Pupils change the cells of a toy car, and its battery box needs a cover that only a tool opens. Heights are from the box's underside, x and y from its middle.

- The tray below is 69 x 48 mm outside, with 1.4 mm walls and its rim 12.3 mm up.
- Its end wall at +x is 2 mm thick and 18.5 mm high. It has two windows, 5.5 mm wide, at y = ±10 mm, from 15.4 to 17.0 mm up.
- A boss with a pilot hole stands at x = -28.5 mm, its top at 8.6 mm.
- The screw is 2.2 x 9.5 mm with a 4.2 mm head. Only its last 4.4 mm is threaded; the neck above is 1.6 mm thick.
- The screw must stay with the cover when undone.
- Cells reach 15.9 mm up and must not jump out of place; contact tags reach 16.3 mm.
- The mould should need no slides. 20,000 a year.

One screw is enough if the other end hooks in. Two tongues, 5 mm wide and 1.2 mm thick, slide 1.5 mm into the end wall's windows, and the screw then stops the lid from sliding back. The root above each tongue comes forward to x = 32.4 mm, just past the roof's edge, and clears the end wall by 0.1 mm. Set back 0.2 mm, it would stand 0.16 mm under that edge and leave a slot 0.3 mm high that a mould without slides can't release.

It is an ABS moulding with 1.4 mm walls. Three ribs end 16.2 mm up, 0.3 mm above the largest cell, and keep the cells down. Two lugs reach inside the tray's walls with 0.19 mm play and centre the free end.

To keep the screw, a sleeve runs down to the tray's boss. At its top is a lip 0.5 mm thick with a 1.9 mm hole. The 2.2 mm thread is driven through it once, after which the 1.6 mm neck turns freely there. Undone, the 4.4 mm of thread rises into a chamber 4.6 mm long and stops under the lip.

The head sits in a recess 4.5 mm wide, and five low ridges give the thumb a grip.

CAD program (build123d, mm):

```python
"""Battery lid. Slides toward +x until its tongues lie in the tray's windows; one screw locks it.
Undone, the screw's thread rises into a sleeve and stops under a thin lip, so that it stays with the lid."""

import math
from build123d import *

DRAFT = 0.5
LEAN = math.tan(math.radians(DRAFT))
UNDER = (Align.CENTER, Align.CENTER, Align.MAX)
SIDES = (1, -1)  # toward +y, then toward -y
TAPPING_CLEAR = 2.6
BOX_L, BOX_W, BOX_H, BOX_SEAM, BOX_WALL, BOX_END_WALL, BOX_CORNER_R, BOX_EDGE_R = 69, 48, 18.5, 12.3, 1.4, 2, 1.8, 1.6
CELL_D = 14.3
CELL_L = 50.3
CELL_PITCH = 15
CELL_HEADROOM = 0.5
CONTACT_T = 0.4
DIMPLE_H = 0.6
SPRING_FITTED = 5
BAY_FAR = BOX_L / 2 - BOX_END_WALL - (BOX_SEAM - BOX_WALL) * LEAN  # the bay's end walls, at its floor
BAY_NEAR = BAY_FAR - 2 * CONTACT_T - DIMPLE_H - CELL_L - SPRING_FITTED
RIB_T = 1
DIVIDER_L = 36
LID_SCREW_X = -28.5
LID_BOSS_D = 6.6
LID_RECESS_D = 4.5
LID_GAP = 0.1
TAPPING_SCREW = (2.2, 9.5, 4.2, 1.8, 0.9)  # thread, length, the head's width and height, point
LID_THREAD_L = 4.4
KEEPER_D = 1.9
KEEPER_T = 0.5
SLEEVE_D = 4.6
LID_SCREW_Z = BOX_SEAM + BOX_WALL
TRAY_BOSS_TOP = LID_SCREW_Z - TAPPING_SCREW[1] + LID_THREAD_L
WINDOW_Y, WINDOW_W, WINDOW_H, WINDOW_TOP, TONGUE_L, TONGUE_PLAY = 10, 5.5, 1.6, 17, 1.6, 0.2
GRIP_X, GRIP_RIDGES, GRIP_PITCH, GRIP_L = 21.5, 5, 1.3, 7


def level(z):
    return Plane.XY.offset(z)


def box_skin():
    """The outside of tray and lid together, drafted both ways from the seam."""
    with BuildPart() as skin:
        for height in (-BOX_SEAM, BOX_H - BOX_SEAM):
            with BuildSketch(level(BOX_SEAM)):
                RectangleRounded(BOX_L, BOX_W, BOX_CORNER_R)
            extrude(amount=height, taper=DRAFT)
        rims = skin.edges().group_by(Axis.Z)
        fillet(rims[0] + rims[-1], BOX_EDGE_R)
    return skin.part


LID_END = BOX_L / 2 - BOX_END_WALL - LID_GAP

skin, under = box_skin(), BOX_H - BOX_WALL
with BuildPart() as lid:
    add(skin)
    with BuildSketch(Plane.XZ):
        Polygon((-BOX_L, BOX_SEAM), (LID_END, BOX_SEAM), (LID_END - BOX_H * LEAN, BOX_SEAM + BOX_H), (-BOX_L, BOX_SEAM + BOX_H), align=None)
    extrude(amount=BOX_W, both=True, mode=Mode.INTERSECT)
    with BuildSketch(level(BOX_SEAM)):
        with Locations((2 * BOX_WALL, 0)):
            RectangleRounded(BOX_L + 2 * BOX_WALL, BOX_W - 2 * BOX_WALL, 0.6)
    extrude(amount=under - BOX_SEAM, taper=DRAFT, mode=Mode.SUBTRACT)
    with BuildSketch(level(under)):
        with Locations((LID_SCREW_X, 0)):
            Circle(LID_BOSS_D / 2)
    extrude(amount=BOX_SEAM - under, taper=DRAFT)
    with BuildSketch(level(BOX_SEAM)):  # sleeve
        with Locations((LID_SCREW_X, 0)):
            Circle(SLEEVE_D / 2)
    extrude(amount=TRAY_BOSS_TOP - BOX_SEAM, taper=DRAFT)
    with BuildSketch(level(under)):  # ribs that keep the cells down
        with Locations(((BAY_NEAR + BAY_FAR) / 2, 0)):
            with GridLocations(0, CELL_PITCH, 1, 3):
                Rectangle(DIVIDER_L, RIB_T)
    extrude(amount=BOX_WALL + CELL_D + CELL_HEADROOM - under)
    with BuildSketch(level(under)):  # lugs that centre the lid between the tray's walls
        for k in SIDES:
            with Locations((LID_SCREW_X + 0.5, k * (BOX_W / 2 - BOX_WALL - 0.15 - RIB_T * 0.6))):
                Rectangle(3, RIB_T * 1.2)
    extrude(amount=BOX_SEAM - 1.5 - under, taper=DRAFT)
    with Locations(*[(LID_SCREW_X + 0.5, k * (BOX_W / 2 - BOX_WALL), under) for k in SIDES]):
        Box(2.8, RIB_T, under - BOX_SEAM, align=UNDER)
    with BuildSketch(Plane.XZ):  # tongues; their roots reach past the roof's edge, so that the mould needs no slide
        top, bottom, tip = WINDOW_TOP - TONGUE_PLAY, WINDOW_TOP - WINDOW_H + TONGUE_PLAY, LID_END + TONGUE_L
        Polygon((LID_END - 2.5, bottom), (tip, bottom), (tip, top - 0.3), (tip - 0.5, top), (LID_END, top), (LID_END, under), (LID_END - 2.5, under), align=None)
    tongue = extrude(amount=WINDOW_W / 2 - 0.25, both=True, mode=Mode.PRIVATE)
    with GridLocations(0, 2 * WINDOW_Y, 1, 2):
        add(tongue)
    with BuildSketch(level(BOX_H)):  # thumb grip
        for k in range(GRIP_RIDGES):
            with Locations((GRIP_X + (k - 2) * GRIP_PITCH, 0)):
                SlotOverall(GRIP_L - (GRIP_RIDGES - 1 - k), 0.6, rotation=90)
    extrude(amount=0.25)
    with BuildSketch(level(BOX_H)):
        with Locations((LID_SCREW_X, 0)):
            Circle(LID_RECESS_D / 2)
    extrude(amount=LID_SCREW_Z - BOX_H, taper=DRAFT, mode=Mode.SUBTRACT)
    with BuildSketch(level(TRAY_BOSS_TOP)):
        with Locations((LID_SCREW_X, 0)):
            Circle(TAPPING_CLEAR / 2)
    extrude(amount=LID_SCREW_Z - KEEPER_T - TRAY_BOSS_TOP, taper=DRAFT, mode=Mode.SUBTRACT)
    with Locations((LID_SCREW_X, 0, LID_SCREW_Z)):
        Cylinder(KEEPER_D / 2, KEEPER_T, align=UNDER, mode=Mode.SUBTRACT)

result = lid.part
```
